Design the front half of a 690 V breaker's insulating housing; 3,000 a year. Arc gas inside; faults thrust about 6 kN, shared with the rear half. Datums: joint (forward), base plate (height h), middle (x).

- Rear half: M6 bolts at x±133, h7 and h317; x±29, h7. Tongues 4 wide, 3.5 high, at x±42.5 and ±126.5, h28–104 and h128–332.
- Contact carriers at x0, ±85: 73 wide at the trunnions' 20 mm shoulders, 67 elsewhere, 36 forward; 15.7 trunnions, 81 overall, axis in the joint at h116. Links leave forward, 20 wide, h185–235.
- Arc chutes: 71 wide, 22 forward, from h244, open upward; covers at h337, 4.2 screws 28 forward.
- Mechanism, 50 forward: 4.8 screws at x±56, h37, 120, 249. Its 20 mm shaft, 72 forward at h192, lies in rear-open slots at x±36–40; close them.
- Cheeks, 280 apart: 4.8 screws 16 forward, same heights.
- Cover: 4.8 screws, x±133, h37, 249.
- Control plug: 4.2 screws, x±108, h331.
- Sensor leads: x−42.5, h21.

Three insulated chambers, bearings and fixings in one piece call for a moulding. SMC is compression moulded here, as it insulates, stands heat and is stiff enough to carry the mechanism.

The chambers are 74 mm wide, which leaves 11 mm walls between poles. They thin to 3 mm between neighbouring trunnion pockets, and to 2 mm on each side of the sensor leads' hole. Grooves 3.8 mm deep take the rear half's tongues, so the surface path across a wall grows from 11 to 18 mm where they run. Below h28, at the trunnions (h104–128) and above h332 there are no tongues and the path stays 11 mm, so 11 mm is what the joint as a whole offers between poles. Toward the sensor leads it offers only 2 mm, which is too little beside arc gas at 690 V: the leads must run in an insulating tube that reaches at least 10 mm past the joint on both sides, which makes that path 12 mm. Half-round pockets of 16 mm in the joint hold the trunnions; the rear half closes them. Opposite the carriers the chamber runs 44 mm forward and leaves a 6 mm front wall, with a 24 mm wide window for each pole's links.

Two saddles reach forward into the mechanism's slots and are hollowed to 20.2 mm, so they shut the shaft in. The sides are pocketed 11 mm deep between 12 mm ribs, and the ribs sit at the screw and bolt heights. The slender screw and bolt holes are drilled afterwards, because the flowing charge would bend long core pins.

The model, in build123d:

```python
"""Front case. The joint is at y = 200, and forward is toward smaller y; the base plate is at z = 88, so h is z - 88."""

from math import radians, tan
from build123d import *

ADD = Mode.ADD
CUT = Mode.SUBTRACT
BOTH = (-1, 1)
DRAFT = 0.6  # degrees, on mouldings
PILOT = {2.9: 2.3, 3.5: 2.8, 4.2: 3.4, 4.8: 3.8}  # for thread-forming screws
POLE_PITCH = 85
POLES = (-POLE_PITCH, 0, POLE_PITCH)
CASE_Y = 150
SPLIT_Y = 200
CASE_HALF, CASE_LOW, CASE_TOP, CHAMBER_HALF, RIB = 140, 88, 425, 37, 12
BOLT_RIBS, SCREW_RIBS = (95, 405), (125, 208, 337)  # heights of the ribs that take through bolts and screws
RIB_X = 133
CASE_BOLTS = [(s * RIB_X, z) for s in BOTH for z in BOLT_RIBS] + [(s * 29, BOLT_RIBS[0]) for s in BOTH]
COVER_SCREWS = [(s * RIB_X, z) for s in BOTH for z in SCREW_RIBS[::2]]
CHEEK_SCREWS = [(y, z) for y in (184, 255) for z in SCREW_RIBS]
LINE_SEAT = 264
CARRIER_AXIS = (SPLIT_Y, 204)
CHUTE_Y = (178, LINE_SEAT)
TONGUE_W, TONGUE_H, TONGUE_PLAY = 4, 3.5, 0.15  # they locate the halves, and where they run give the joint 18 of creepage between poles, instead of 11
TONGUES = [(s * x - TONGUE_W / 2, s * x + TONGUE_W / 2, *z) for s in BOTH for x in (POLE_PITCH / 2, 126.5) for z in ((116, 192), (216, 420))]
CHUTE_SCREW_Y = (172, 270)
LEADS_AT = (-POLE_PITCH / 2, 109)  # the sensors' leads pass through the wall between two poles
PLATE_IN, PLATE_T = 36, 4
PLATE_OUT = PLATE_IN + PLATE_T
FLANGE_X = 56
POLE_AXIS = (128, 280)
POLE_SHAFT_D = 20
PLUG_Z = (411, 439)
WAY_EAR_X = 108


def side(x):
    return Plane.YZ.offset(x)


def front(y):
    """Its normal points to the front."""
    return Plane.XZ.offset(-y)


def level(z):
    return Plane.XY.offset(z)


def grown(area, by):
    return area[0] - by, area[1] + by, area[2] - by, area[3] + by


def around(centre, width, height):
    return centre[0] - width / 2, centre[0] + width / 2, centre[1] - height / 2, centre[1] + height / 2


def field(u0, u1, v0, v1, r=0, mode=ADD):
    """A rectangle by its edges; with r it is rounded, up to a slot or a disc."""
    width, height = abs(u1 - u0), abs(v1 - v0)
    with Locations(((u0 + u1) / 2, (v0 + v1) / 2)):
        if r <= 0:
            Rectangle(width, height, mode=mode)
        elif 2 * r < min(width, height) - 0.01:
            RectangleRounded(width, height, r, mode=mode)
        elif abs(width - height) < 0.01:
            Circle(width / 2, mode=mode)
        else:
            SlotOverall(max(width, height), min(width, height), rotation=90 * (height > width), mode=mode)


def outline(*corners, r=0, mode=ADD):
    """A polygon with its corners rounded by r, or by their own third number."""
    points = [c[:2] for c in corners]
    if sum(a[0] * b[1] - a[1] * b[0] for a, b in zip(points, points[1:] + points[:1])) < 0:
        points.reverse()
    shape = Face(Wire.make_polygon(points))
    for corner in corners:
        if radius := corner[2] if len(corner) > 2 else r:
            shape = shape.fillet_2d(radius, [shape.vertices().sort_by_distance((*corner[:2], 0))[0]])
    add(shape, mode=mode)


def pegs(plane, d, depth, *centres, draft=0, mode=ADD):
    """Round features from a plane, along its normal (against it for a negative depth), narrowing by the draft."""
    far = d / 2 - abs(depth) * tan(radians(draft))
    with Locations(*[plane.location * Pos(*c, depth / 2) * Rot(180 * (depth < 0), 0, 0) for c in centres]):
        Cone(d / 2, far, abs(depth), mode=mode) if draft else Cylinder(d / 2, abs(depth), mode=mode)


def holes(plane, d, depth, *centres, draft=0):
    pegs(plane, d, depth, *centres, draft=draft, mode=CUT)


def cored(plane, d, depth, *centres):
    """Moulded holes, which have their size at half their depth."""
    holes(plane, d + abs(depth) * tan(radians(DRAFT)), depth, *centres, draft=DRAFT)


def drafted(plane, area, depth, r=0, draft=DRAFT, root=0, mode=ADD):
    """A block or pocket from a plane, narrowing by the draft; r rounds its corners and root the edges of its far end."""
    lean = abs(depth) * tan(radians(draft))
    with BuildSketch(plane, mode=Mode.PRIVATE) as near:
        field(*area, r)
    with BuildSketch(plane.offset(depth), mode=Mode.PRIVATE) as far:
        field(*grown(area, -lean), r and r - lean)
    body = loft([near.sketch, far.sketch], ruled=True, mode=Mode.PRIVATE)
    add(body.fillet(root, body.faces().sort_by(Axis(plane.origin, plane.z_dir * depth))[-1].edges()) if root else body, mode=mode)


def case_features(face_y):
    """What both halves share. They part at SPLIT_Y; slides form the ribbed sides and the top."""
    depth = SPLIT_Y - face_y
    with BuildSketch(side(-CASE_HALF), mode=Mode.PRIVATE) as section:
        outline((SPLIT_Y, CASE_LOW), (face_y, CASE_LOW + abs(depth) * tan(radians(DRAFT))), (face_y, CASE_TOP), (SPLIT_Y, CASE_TOP))
    extrude(section.sketch, 2 * CASE_HALF)
    y0, y1 = sorted((SPLIT_Y, face_y))
    ribs = sorted(BOLT_RIBS + SCREW_RIBS)
    for s in BOTH:
        for low, high in zip(ribs, ribs[1:]):
            drafted(side(s * CASE_HALF), (y0 + 6, y1 - 6, low + RIB / 2, high - RIB / 2), -s * 11, r=4, draft=2, mode=CUT)
    for x in POLES:
        holes(side(x - 41), 16, 82, CARRIER_AXIS)  # the carrier's bearing pockets


def case_holes(face_y):
    """Slender holes are drilled, as the charge would bend their core pins: plane, size, depth and centres."""
    y0, y1 = sorted((SPLIT_Y, face_y))
    return [*[(front(y), 7, s * (y1 - y0 + 2) / 2, *CASE_BOLTS, LEADS_AT) for y, s in zip((y0, y1), BOTH)],
            (level(CASE_TOP), PILOT[4.2], -10.5, *[(x, y) for x in POLES for y in CHUTE_SCREW_Y if y0 < y < y1]),
            *[(side(s * CASE_HALF), PILOT[4.8], -s * 14.5, *[p for p in CHEEK_SCREWS if y0 < p[0] < y1]) for s in BOTH]]


def each_pole():
    return Locations(*[(x, 0, 0) for x in POLES])


def chambers(to_y, low, high, half=CHAMBER_HALF, from_y=SPLIT_Y):
    with each_pole():
        drafted(front(from_y), (-half, half, low, high), from_y - to_y, r=3, mode=CUT)


def front_case_moulding():
    with BuildPart() as case:
        case_features(CASE_Y)
        chambers(CHUTE_Y[0], 102, CASE_TOP + 10)
        chambers(CASE_Y + 6, SCREW_RIBS[1] + RIB / 2, SCREW_RIBS[2] - RIB / 2, half=CHAMBER_HALF - 0.5)
        for low, high in ((102, 119), (131, 202), (343, 413)):  # coring
            chambers(CHUTE_Y[0] - 11, low, high, from_y=CASE_Y)
        chambers(CASE_Y - 1, 262, 326, half=12, from_y=CASE_Y + 7)  # the links' way through
        cored(front(CASE_Y), 7, -27, *[(s * POLE_PITCH / 2, z) for s in BOTH for z in SCREW_RIBS[::2]])  # where ribs cross
        cored(front(CASE_Y), 6, -27, *[p for p in CASE_BOLTS if p[1] == max(BOLT_RIBS)])
        for s in BOTH:  # saddles that shut the pole shaft into the side plates' slots
            drafted(front(CASE_Y), around((s * (PLATE_IN + 0.5), POLE_AXIS[1]), 7, 18), CASE_Y - POLE_AXIS[0] - 6, r=1)
        holes(side(-PLATE_OUT - 2), POLE_SHAFT_D + 0.2, 2 * PLATE_OUT + 4, POLE_AXIS)
        for tongue in TONGUES:
            drafted(front(SPLIT_Y), grown(tongue, TONGUE_PLAY), TONGUE_H + 2 * TONGUE_PLAY, r=1.5, draft=3, mode=CUT)
    return case.part


FRONT_CASE_HOLES = [*case_holes(CASE_Y),
                    (front(CASE_Y), PILOT[4.8], -23, *[(s * FLANGE_X, z) for s in BOTH for z in SCREW_RIBS]),
                    (front(CASE_Y), PILOT[4.8], -15, *COVER_SCREWS),
                    (front(CASE_Y), PILOT[4.2], -12, *[(s * WAY_EAR_X, PLUG_Z[0] + 8) for s in BOTH])]

with BuildPart() as case:
    add(front_case_moulding())
    for pattern in FRONT_CASE_HOLES:
        holes(*pattern)

result = case.part
```
